A benchtop vacuum oven has a 200 °C steel chamber above its wiring bay. This part insulates the chamber's floor.

Positions are from the cabinet's centre line and the rear face of the front surround.

- Room: 448 mm wide, 484 mm long, 38 mm high between the support ledges and the chamber's hoops.
- The ledges run along both sides, from 200 mm outward.
- Side insulation stands on its top, 184 to 219 mm out.
- Eight heater ends, 8 mm thick, pass down at 166 mm left and right, 62, 170, 278 and 386 mm back.
- A 6.4 mm sensor passes at 166 mm right, 214 mm back; cut-out leads at 175 mm left, 202 mm back.
- It goes on from below, over two legs 30 mm wide at 120 mm left and right, whose feet reach from 449 to 481 mm back.
- Loss below 100 W with 150 K across it.
- 400 a year.

The slab has to block heat, yet let ten hot or delicate items through. Ceramic fibre board stands the chamber's temperature and can be sawn, drilled and routed without a tool of its own, which suits 400 a year.

At 35 mm thick it leaves 3 mm under the hoops. With 0.08 W/m·K the loss is 0.08 x 0.442 x 0.481 x 150 / 0.035 = 73 W.

It is 442 mm wide, so each edge lies 21 mm on its ledge and the side insulation is held up almost directly from below. The length of 481 mm leaves 3 mm of play.

All ten holes are 16 mm, so one drill does them. That gives 4 mm round each heater end and lets the sensor be pushed up from below.

The notches in the rear edge are 42 mm wide and 36 mm deep. They clear the legs by 6 mm at each side and 4 mm in front, so the slab can rise past their feet. There are only these two, at 120 mm left and right. A third on the centre line, where no leg or anything else passes, would leave a 42 x 36 mm opening in the insulation, right above the wiring.

CAD program (FreeCAD, mm):

```python
"""Bottom slab."""

import FreeCAD as App
import Part
from FreeCAD import Vector

PIPE_HOLE = 16
WIDTH = 450
DEPTH = 540
SKIN = 1
INSIDE = WIDTH - 2 * SKIN
RECESS_DEPTH = 18
SURROUND_T = 2
BREAK_L = 10
BREAK_SUNK = 2
SLAB_Y = RECESS_DEPTH + SURROUND_T
COLLAR_Y = SLAB_Y + BREAK_L - BREAK_SUNK
CHAMBER = 318
HALF = CHAMBER / 2
RIB_T = 8
RIB_PITCH = 108
BAYS = [COLLAR_Y + RIB_T / 2 + (k + 0.5) * RIB_PITCH for k in range(4)]  # midway between the hoops
LEG_X = 120
SLAB = 35
SLAB_NOTCH = (42, 72, 9)
SLAB_PLAY = 3
SLAB_L, SLAB_W = DEPTH - SKIN - SLAB - SLAB_PLAY - SLAB_Y, INSIDE - 2 * SLAB_PLAY
SPREADER_T = 3
HEATER_OFFSET = -4
HEATER_D = 8
HEATER_X = HALF + SPREADER_T + HEATER_D / 2
SENSOR_OFFSET = 28
BULB_D = 6.4
CLIP_T = 0.6
CLIP_REACH = 12
BULB_X = HALF + SPREADER_T + CLIP_T + BULB_D / 2
BULB_Y = BAYS[1] + SENSOR_OFFSET + CLIP_REACH
LIMIT_TAB = 13  # height of the cut-out's tabs


def slab(w, length, holes=()):
    s = Part.makeBox(w, length, SLAB, Vector(-w / 2, 0, 0))
    for x, y in holes:
        s = s.cut(Part.makeCylinder(PIPE_HOLE / 2, SLAB, Vector(x, y, 0)))
    return s


def notch(x, y):
    w, length, radius = SLAB_NOTCH
    s = Part.makeBox(w, length, SLAB, Vector(x - w / 2, y - length / 2, 0))
    return s.makeFillet(radius, [e for e in s.Edges if e.BoundBox.ZLength > SLAB / 2])


BOTTOM_PASSES = [(s * HEATER_X, y + HEATER_OFFSET - SLAB_Y) for s in (-1, 1) for y in BAYS]
BOTTOM_PASSES += [(BULB_X, BULB_Y - SLAB_Y), (-HALF - SPREADER_T - LIMIT_TAB, BAYS[1] + SENSOR_OFFSET - SLAB_Y)]
BOTTOM_NOTCHES = [(x, SLAB_L) for x in (-LEG_X, LEG_X)]

result = slab(SLAB_W, SLAB_L, BOTTOM_PASSES)
for x, y in BOTTOM_NOTCHES:
    result = result.cut(notch(x, y))

Part.show(result)
```
